This bracket carries the right end of a rotary table's tilting head and encloses the hand-cranked tilt gear, in grease, against coolant and chips. In mm from the tilt axis, depths from the inner face:

- Head: 100 journal, 216 flange.
- Base: ledge 130 below; side face with M12 holes 192 and 164 ahead, 116 below, and 102 behind, 72 below; 10 dowel 176 ahead, 90 below.
- Gear sector: radius 69 to 94, depth 0 to 33, sweeping 200° underneath.
- Worm: fore and aft, 104.8 below, depth 22; 35 bearings 94 ahead, 103 behind; 42 wheel 129 ahead.
- Crank: 129 ahead, 72.2 below, 42 spigot.
- Stop pin: 22, 73 ahead, 29 above.
- Lock: 25 jaws, fore and aft, 55.5 above, depth 25.
- Outside: scale ring, M6 screws on radius 80.
- Lifting eye: M12, 114 behind, 55 below.

Head and work weigh 270 kg; the lock holds 0.55 kN·m. Forty a year.

One piece has to be bearing, gear case and foot, so it is sand cast in GJL-300 with 1 to 1.5° of draft, then machined. The journal runs directly in the iron, with an oil groove round the middle of its bore.

The gear sets the 50 mm thickness. The wheel on the worm reaches 43 mm deep, its room ends at 44 mm, and 6 mm of wall remains.

The sector's room is cast, 35 mm deep, between radii of 61 and 97 mm. That leaves an 11 mm ring round the journal and a 15 mm web, 13 mm at the stop pin. The room stops short of the crown, which stays solid for the lock's bore.

Both worm bearings sit in one straight 35 mm bore, machined from the rear, so they line up.

An O-ring groove round the sector's room seals against the head's flange. The wheel's room is open inward and downward, where the base closes it with liquid gasket.

CAD program (build123d, mm):

```python
"""Right cheek. It houses both worm stages of the tilt gear in grease, and is bedded on the base in liquid gasket."""

import math
from build123d import *

def lead_angle(module, worm_d, starts=1):
    return math.degrees(math.asin(module * starts / worm_d))


def pitch_radius(module, teeth, helix):
    return module * teeth / 2 / math.cos(math.radians(helix))


PIVOT_Y, PIVOT_Z = 350, 152  # tilt axis
TILT_RANGE = 90
COARSE = {4: 0.7, 5: 0.8, 6: 1, 8: 1.25, 10: 1.5, 12: 1.75, 16: 2}
CLEAR = {5: 5.5, 6: 6.6, 8: 9, 10: 11, 12: 13.5}
COUNTERBORE = {5: 9.5, 6: 11, 8: 14, 10: 18, 12: 20}
TAP_DEPTH = {5: 11, 6: 13, 8: 17, 10: 20, 12: 22}  # blind holes
LEAD_IN, SEAT_EDGE = 2, 1  # mouths that a seal passes, and those of spigot seats
DRAFT = 1  # sand castings
CHEEK_SEAL = (200, 2.5)
WHEEL_RIM = 1.3
LEDGE_Z = 22
EYE_SEAT_D = 33
TENON_H = 11
TENON_SUNK = 6
BASE_TAP_DEPTH = 24
CHEEK_X = 222
RIGHT_CHEEK_T = 50
CHEEK_R, CHEEK_FRONT_R, CHEEK_FRONT_ANGLE, CHEEK_EDGE = 110, 600, 135, 1.5
CHEEK_REAR_ANGLE = 7
CHEEK_SCREWS = [(-192, -116), (-164, -116), (102, -72)]
CHEEK_SCREW_SUNK = 13
CHEEK_DOWEL = (-176, -90)
DOWEL_D = 10
CHEEK_EYE = (114, -55)  # seat of each rear lifting eye, wide of the centre of mass and clear of the head
JOURNAL_D = 100
OIL_RING_W, OIL_RING_DEPTH = 4, 1  # round each journal
VERNIER_SCREW_R = 80
VERNIER_TAP_DEPTH = 9
TILT_COTTER_D = 25
TILT_COTTER_Z = 55.5
TILT_COTTER_ENDS = (32, 70)
LOCK_SWING = 180  # half a turn frees each clamp
TILT_JAW_TRAVEL, SLEEVE_JAW_TRAVEL = (COARSE[d] * LOCK_SWING / 360 for d in (10, 8))
OILER_D = 8
OILER_HOLE_L = 9
OILER_SEAT_D = 14
GEAR_X = 244
SECTOR_M = 2.5
SECTOR_TEETH = 72
TILT_WORM_D = 29
SECTOR_SPAN = (257.5, 367.5)
SECTOR_ROOM_R = (61, 97)
SECTOR_ROOM_SPAN = (158, 373)
CHEEK_WEB = 15
CHEEK_SEAL_DEPTH = 1.9
STOP_R, STOP_PIN_D, STOP_HEAD_D, STOP_HEAD_L, STOP_THROW = 78, 22, 28, 16, 0.5  # the eccentric upright stop
STOP_GRIP = 13
STOP_SEAT_D = 32
STOP_HOLLOW_DEPTH = 1.5
STAGE_M = 1.75
STAGE_TEETH = 20
STAGE_STARTS = 4
STAGE_W = 16
STAGE_SHIFT = 0.3
CRANK_WORM_D = 28
STAGE_HUB_END = 22
STAGE_PIN_AT = 15
SECTOR_HELIX, STAGE_HELIX = lead_angle(SECTOR_M, TILT_WORM_D), lead_angle(STAGE_M, CRANK_WORM_D, STAGE_STARTS)
SECTOR_R, STAGE_R = pitch_radius(SECTOR_M, SECTOR_TEETH, SECTOR_HELIX), pitch_radius(STAGE_M, STAGE_TEETH, STAGE_HELIX) + STAGE_SHIFT * STAGE_M
CHEEK_SEAL_GROOVE = (CHEEK_SEAL[0] / 2, CHEEK_SEAL[0] / 2 + CHEEK_SEAL[1] + 1, 0, CHEEK_SEAL_DEPTH)
TILT_WORM_Z = PIVOT_Z - SECTOR_R - TILT_WORM_D / 2
ROLLER_OD = 35
ROLLER_T = 11.75
ROLLER_SHOULDERS = (-88, 97)
GEAR_COVER_AT = 118
GEAR_COVER_PITCH = 33
GEAR_SEAT_W = 52
WORM_PASSAGE_D = 29
GEAR_DRAIN_DROP = 13
STAGE_NIPPLE_AT = (4, -13)
CRANK_Y = 221
CRANK_Z = TILT_WORM_Z + STAGE_R + CRANK_WORM_D / 2
COLLAR_SCREW_R = 27.5
COLLAR_SPIGOT_D = 42
UP = (Align.CENTER, Align.CENTER, Align.MIN)
DOWN = (Align.CENTER, Align.CENTER, Align.MAX)
X, Y, Z = Vector(1, 0, 0), Vector(0, 1, 0), Vector(0, 0, 1)
FLIP = Rot(180, 0, 0)


def polar(r, angle):
    return r * math.cos(math.radians(angle)), r * math.sin(math.radians(angle))


def facing(origin, z, x=None):
    """A place whose z points along z."""
    return Plane(origin, x_dir=x, z_dir=z).location


def circle_of(r, count, z=0, start=0):
    return [Pos(*polar(r, start + 360 * k / count), z) for k in range(count)]


def radial(r, angle, z):
    """A place on a round face, looking outward."""
    return Rot(0, 0, angle) * facing((r, 0, z), X, Z)


BASE = Pos(0, 0, TENON_H - TENON_SUNK)  # the locating keys reach under the sole
RIGHT_CHEEK, LEFT_CHEEK = (BASE * facing((side * CHEEK_X, PIVOT_Y, PIVOT_Z), X, Y) for side in (1, -1))
TILT_WORM = BASE * facing((GEAR_X, PIVOT_Y, TILT_WORM_Z), Y, Z)
CRANK = BASE * facing((0, CRANK_Y, CRANK_Z), X, -Z)
VERNIER_SCREWS = circle_of(VERNIER_SCREW_R, 3, start=-10)
STOP_PIN = Rot(0, 0, SECTOR_SPAN[0] - TILT_RANGE) * Pos(STOP_R - STOP_THROW, STOP_HOLLOW_DEPTH - STOP_HEAD_D / 2, RIGHT_CHEEK_T)
STOP_SEAT = STOP_PIN * Pos(0, 0, -STOP_GRIP) * FLIP
GEAR_FACE = Pos(0, TILT_WORM_Z - PIVOT_Z, RIGHT_CHEEK_T)
GEAR_PLUGS = [GEAR_FACE * Pos(CRANK_Y - PIVOT_Y + STAGE_PIN_AT, 0), GEAR_FACE * Pos(0, -GEAR_DRAIN_DROP)]  # punch hole for the wheel's pin, and drain
STAGE_NIPPLE = GEAR_FACE * Pos(CRANK_Y - PIVOT_Y, 0) * Pos(*STAGE_NIPPLE_AT)
GEAR_COVER_SCREWS = GridLocations(GEAR_COVER_PITCH, GEAR_COVER_PITCH, 2, 2).locations
COLLAR_SCREWS = circle_of(COLLAR_SCREW_R, 4)[1:]
GEAR_SEAT = RIGHT_CHEEK.inverse() * TILT_WORM * Pos(0, 0, GEAR_COVER_AT)
COLLAR_SEAT = RIGHT_CHEEK.inverse() * CRANK * Pos(0, 0, CHEEK_X + RIGHT_CHEEK_T)


def turn(*corners, mode=Mode.ADD):
    """Revolves a section of (radius, z) or (radius, z, corner radius) about z."""
    revolve(Plane.XZ * outline(*corners), Axis.Z, mode=mode)


def outline(*corners):
    """A face through (u, v) or (u, v, corner radius)."""
    with BuildSketch(mode=Mode.PRIVATE) as sketch:
        with BuildLine():
            Polyline([c[:2] for c in corners], close=True)
        make_face()
        for c in corners:
            if len(c) == 3:
                fillet(sketch.vertices().sort_by_distance((*c[:2], 0))[0], c[2])
    return sketch.sketch


def bore_through(d, z0, z1, edge=0.5):
    """A bore along z with both mouths broken."""
    r = d / 2
    turn((0, z0), (r + edge, z0), (r, z0 + edge), (r, z1 - edge), (r + edge, z1), (0, z1), mode=Mode.SUBTRACT)


def groove(r0, r1, z0, z1):
    turn((r0, z0), (r1, z0), (r1, z1), (r0, z1), mode=Mode.SUBTRACT)


def drill(places, d, depth, above=0):
    """Holes that run down the z of each place, from above over it."""
    with Locations(*[place * Pos(0, 0, above) for place in places]):
        Cylinder(d / 2, depth + above, align=DOWN, mode=Mode.SUBTRACT)


def core_size(d, pitch=None):
    return round(d - (pitch or COARSE[d]), 1)


def tap(places, d, depth=None):
    """Blind tapped holes; the core hole runs three pitches on."""
    depth = depth or TAP_DEPTH[d]
    drill(places, d, depth)
    drill(places, core_size(d), depth + 3 * COARSE[d])


def counterbore(places, d, grip, head_room):
    """Holes for cap screws through a piece whose joint face is at each place."""
    drill(places, CLEAR[d], 0, grip)
    drill([place * Pos(0, 0, grip) for place in places], COUNTERBORE[d], 0, head_room)


def lead_in(place, d, length=LEAD_IN, angle=30):
    """A chamfer at a bore's mouth."""
    with Locations(place):
        Cone(d / 2, d / 2 + length * math.tan(math.radians(angle)), length, align=DOWN, mode=Mode.SUBTRACT)


def oiler_hole(place, way_d, way_length):
    """The reamed seat of a DIN 3410 ball oiler, with the drill's point, and the oil way behind it."""
    drill([place], OILER_D, OILER_HOLE_L)
    with Locations(place * Pos(0, 0, -OILER_HOLE_L)):
        Cone(0, OILER_D / 2 - 0.1, 0.3 * (OILER_D - 0.2), align=DOWN, mode=Mode.SUBTRACT)
    drill([place], way_d, way_length)


def lifted(places, z, turned=Location()):
    return [place * Pos(0, 0, z) * turned for place in places]


def cheek_outline():
    """The cheeks' side view about the tilt axis, carried down to the sole."""
    centre = polar(CHEEK_R - CHEEK_FRONT_R, CHEEK_FRONT_ANGLE)
    toe = (centre[0] - math.sqrt(CHEEK_FRONT_R**2 - (PIVOT_Z + centre[1]) ** 2), -PIVOT_Z)
    brow, nape = polar(CHEEK_R, CHEEK_FRONT_ANGLE), polar(CHEEK_R, CHEEK_REAR_ANGLE)
    heel = (nape[0] + (nape[1] + PIVOT_Z) * math.tan(math.radians(CHEEK_REAR_ANGLE)), -PIVOT_Z)
    with BuildSketch(mode=Mode.PRIVATE) as side:
        with BuildLine():
            RadiusArc(toe, brow, CHEEK_FRONT_R)
            ThreePointArc(brow, (0, CHEEK_R), nape)
            Polyline(nape, heel, toe)
        make_face()
    return side.sketch


def cheek_oiler(z):
    return radial(CHEEK_R - 1, 90, z)


def cheek_eye(z):
    return facing((*CHEEK_EYE, z), X, Y)


def cheek_casting(thickness, stock=0):
    """A cheek as cast, parted at its outer face, with stock on both faces; z runs outward from the inner one."""
    with BuildPart(mode=Mode.PRIVATE) as body:
        extrude(Pos(0, 0, -stock) * cheek_outline(), thickness + 2 * stock, Z)
        split(bisect_by=Plane.ZX.offset(LEDGE_Z - PIVOT_Z - 3))
        draft(body.faces().filter_by(Axis.Z, reverse=True), Plane.XY.offset(thickness / 2), -DRAFT)
    return body.part


def sector_room(stock=0):
    """The cast recess in the right cheek, round its bearing."""
    with BuildPart(mode=Mode.PRIVATE) as recess:
        with BuildSketch(Plane.XY.offset(-stock)):
            with BuildLine(mode=Mode.PRIVATE):
                path = CenterArc((0, 0), sum(SECTOR_ROOM_R) / 2, SECTOR_ROOM_SPAN[0], SECTOR_ROOM_SPAN[1] - SECTOR_ROOM_SPAN[0])
            SlotArc(path, SECTOR_ROOM_R[1] - SECTOR_ROOM_R[0])
        extrude(amount=stock + RIGHT_CHEEK_T - CHEEK_WEB)
        draft(recess.faces().filter_by(Axis.Z, reverse=True), Plane.XY, 1.5 * DRAFT)
        fillet(recess.edges().group_by(Axis.Z)[-1], 3)
    return recess.part


def cotter_bore(z):
    return facing((0, TILT_COTTER_Z, z), X)


def cheek(thickness):
    """What both cheeks share."""
    with BuildPart(mode=Mode.PRIVATE) as body:
        add(cheek_casting(thickness))
        sides = body.faces().filter_by(Axis.Z).sort_by(Axis.Z)
        fillet([edge for side in (sides[0], sides[-1]) for edge in side.outer_wire().edges().filter_by(Axis.X, reverse=True)], CHEEK_EDGE)
        split(bisect_by=Plane.ZX.offset(LEDGE_Z - PIVOT_Z))
        bore_through(JOURNAL_D, 0, thickness, SEAT_EDGE)
        groove(0, JOURNAL_D / 2 + OIL_RING_DEPTH, (thickness - OIL_RING_W) / 2, (thickness + OIL_RING_W) / 2)
        counterbore([Pos(*at) for at in CHEEK_SCREWS], 12, thickness - CHEEK_SCREW_SUNK, CHEEK_SCREW_SUNK)
        drill([Pos(*CHEEK_DOWEL)], DOWEL_D, 0, thickness)
        drill([cotter_bore(thickness / 2)], TILT_COTTER_D, TILT_COTTER_ENDS[0] + TILT_JAW_TRAVEL, CHEEK_R)
        drill([cheek_oiler(thickness / 2)], OILER_SEAT_D, 1, 2)
        oiler_hole(cheek_oiler(thickness / 2), 5, CHEEK_R - TILT_COTTER_Z)
        drill([cheek_eye(thickness / 2)], EYE_SEAT_D, 0, 6)
        tap([cheek_eye(thickness / 2)], 12, BASE_TAP_DEPTH)
    return body.part


def stage_room():
    """The floor of the right cheek's room for the intermediate wheel; the base's ledge closes it."""
    r = STAGE_R + WHEEL_RIM * STAGE_M
    with BuildSketch(Plane.XY.offset(round(GEAR_X - CHEEK_X + r + 1)), mode=Mode.PRIVATE) as floor:
        with Locations((CRANK_Y - PIVOT_Y + STAGE_HUB_END + 2, TILT_WORM_Z - PIVOT_Z + r + 3)):
            RectangleRounded(STAGE_HUB_END + STAGE_W + 2, 3 * r, 7, align=Align.MAX)
    return floor.sketch


with BuildPart() as right:
    add(cheek(RIGHT_CHEEK_T))
    add(sector_room(), mode=Mode.SUBTRACT)
    groove(*CHEEK_SEAL_GROOVE)  # its O-ring bears on the trunnion's flange and keeps coolant out
    extrude(stage_room(), RIGHT_CHEEK_T, -Z, mode=Mode.SUBTRACT)
    # bearing bore and cover seat
    drill([GEAR_SEAT], ROLLER_OD, GEAR_COVER_AT - ROLLER_SHOULDERS[0] + ROLLER_T)
    drill([GEAR_SEAT], WORM_PASSAGE_D, GEAR_COVER_AT + PIVOT_Y - CRANK_Y)
    with Locations(GEAR_SEAT):
        Box(GEAR_SEAT_W, 2 * RIGHT_CHEEK_T, 20, align=UP, mode=Mode.SUBTRACT)
    lead_in(GEAR_SEAT, ROLLER_OD)
    tap([GEAR_SEAT * at for at in GEAR_COVER_SCREWS], 5)
    drill([COLLAR_SEAT], COLLAR_SPIGOT_D, RIGHT_CHEEK_T)
    lead_in(COLLAR_SEAT, COLLAR_SPIGOT_D, SEAT_EDGE)
    tap([COLLAR_SEAT * at for at in COLLAR_SCREWS], 5)
    tap(lifted(VERNIER_SCREWS, RIGHT_CHEEK_T), 6, VERNIER_TAP_DEPTH)
    drill([STOP_PIN], STOP_PIN_D, CHEEK_WEB)
    drill([STOP_SEAT], STOP_SEAT_D, 0, STOP_HEAD_L)
    drill(GEAR_PLUGS, 8, RIGHT_CHEEK_T / 2)
    drill([STAGE_NIPPLE], 6, CHEEK_WEB)

result = right.part
```
